Under a firefighting drone hang a hose hook, a water elbow and a lance clamp, held between two side plates. Design the right-hand one; the other side takes half the load.

Datum: the frame's underside on the centreline, x aft, depths downward, mm. The three held pieces are 50 wide, so your inner face is at y = 25. M6 bolts cross them at these places:
- hook: x 54 and 86, depth 30
- elbow: x -33.8, depth 102.9; x 11.2, depth 101.7
- clamp: x -235.7, depth 108.2

The frame offers M5 threads at y = 41.5, x = -190, -75, 20 and 80, reached only from below. A camera's foot starts at y = 64.

The filled hose pulls 690 N down at the hook. The jet pushes 315 N aft at depth 132. Everything gets wet. 200 a year.

This is a flat plate with one flange, so laser and brake make it in two steps. I choose 3 mm 5052-H32 because it bends to a 3 mm inside radius without cracking and stands water well.

The flange turns outwards, where the frame's threads are and a driver reaches the screws from below. It ends at y = 50, well short of the camera.

Half the load is only 345 N down and 158 N aft, so the plate needs depth more than thickness. Its lower edge lies 120 mm below the frame, some 12 mm under the lowest bolt. It slopes up behind the elbow, since the hook's bolts sit high. Three triangular windows with 6 mm corners take out metal and leave slanting struts between the bolts and the flange. The M6 holes are 6.6 mm and the M5 holes 5.5 mm, so both sides line up on long bolts.

The model, in build123d:

```python
"""Right cheek. x points aft and z up; the frame's underside lies at z = 555, so a depth in the brief is 555 - z."""

from build123d import *

ARM_Z = 600
CLEAR = {3: 3.4, 4: 4.5, 5: 5.5, 6: 6.6, 8: 9}  # ISO 273 clearance holes
PLATE_GAP = 80
LOWER_T = 5
FLOOR_Z = ARM_Z - PLATE_GAP / 2
BELLY_Z = FLOOR_Z - LOWER_T
LANCE_Z = 423
LANCE_DIP = 1.5
ELBOW_REAR = 24
HANGER_W = 50
HANGER_BOLT_Z = 30
ELBOW_BOLT_XS = (-33, 12)
SADDLE_X = -235
CHEEK_T, CHEEK_FRONT, CHEEK_REAR, CHEEK_FLANGE, CHEEK_LOW = 3, -262, 110, 25, 435
CHEEK_SCREW_XS, CHEEK_SCREW_Y = (-190, -75, 20, 80), 41.5
RELEASE_X, RELEASE_Z, RELEASE_BOLT = 70, 525, 16
LOW = (Align.CENTER, Align.CENTER, Align.MIN)
SIDES = (1, -1)


def toward(at, way):
    """A place whose z axis points along way."""
    return Location(Plane(origin=at, z_dir=way))


def bore(at, way, d, depth, lead_in=0):
    """In the open part: a hole from the face at that point, along way."""
    with Locations(toward(at, way)):
        Cylinder(d / 2, depth, align=LOW, mode=Mode.SUBTRACT)
        if lead_in:
            Cone(d / 2 + lead_in, d / 2, lead_in, align=LOW, mode=Mode.SUBTRACT)


LANCE = Pos(0, 0, LANCE_Z) * Rot(0, -LANCE_DIP, 0)
HANGER_BOLTS = [(RELEASE_X + s * RELEASE_BOLT, RELEASE_Z) for s in SIDES]
HANGER_BOLTS += [(p.X, p.Z) for x in (*ELBOW_BOLT_XS, SADDLE_X) for p in [(LANCE * Pos(x, 0, HANGER_BOLT_Z)).position]]
CHEEK_BEND_Z = BELLY_Z - 2 * CHEEK_T  # where the flat side ends


def cheek_outline():
    """The flat side of a hanger cheek, in x and z."""
    front, rear = SADDLE_X - 14, ELBOW_REAR + 4
    with BuildSketch() as side:
        Polygon((front, CHEEK_LOW), (rear, CHEEK_LOW), (CHEEK_REAR, RELEASE_Z - 15), (CHEEK_REAR, CHEEK_BEND_Z), (CHEEK_FRONT, CHEEK_BEND_Z), (CHEEK_FRONT, RELEASE_Z), align=None)
        fillet(side.vertices().group_by(Axis.Y)[0], 8)
        low, high = CHEEK_LOW + 26, CHEEK_BEND_Z - 18
        for points in ([(-232, high), (-222, low), (-150, high)], [(-195, low), (-55, low), (-125, high)], [(-100, high), (-25, low + 6), (35, high)]):
            with BuildSketch(mode=Mode.SUBTRACT) as window:
                Polygon(*points, align=None)
                fillet(window.vertices(), 6)
        with Locations(*HANGER_BOLTS):
            Circle(CLEAR[6] / 2, mode=Mode.SUBTRACT)
    return side.sketch


side, inner = cheek_outline(), HANGER_W / 2
with BuildPart() as cheek:
    with BuildSketch(Plane.XZ.offset(-inner)):
        add(side)
    extrude(amount=-CHEEK_T)
    with BuildSketch(Plane.YZ.offset(CHEEK_FRONT)):
        with Locations((inner + 2 * CHEEK_T, CHEEK_BEND_Z)):
            Circle(2 * CHEEK_T)
            Circle(CHEEK_T, mode=Mode.SUBTRACT)
            Rectangle(2 * CHEEK_T, 2 * CHEEK_T, align=(Align.MAX, Align.MIN), mode=Mode.INTERSECT)
        with Locations((inner + 2 * CHEEK_T, BELLY_Z)):
            Rectangle(CHEEK_FLANGE - 2 * CHEEK_T, CHEEK_T, align=(Align.MIN, Align.MAX))
    extrude(amount=CHEEK_REAR - CHEEK_FRONT)
    for x in CHEEK_SCREW_XS:
        bore((x, CHEEK_SCREW_Y, BELLY_Z), (0, 0, -1), CLEAR[5], CHEEK_T)

result = cheek.part
```
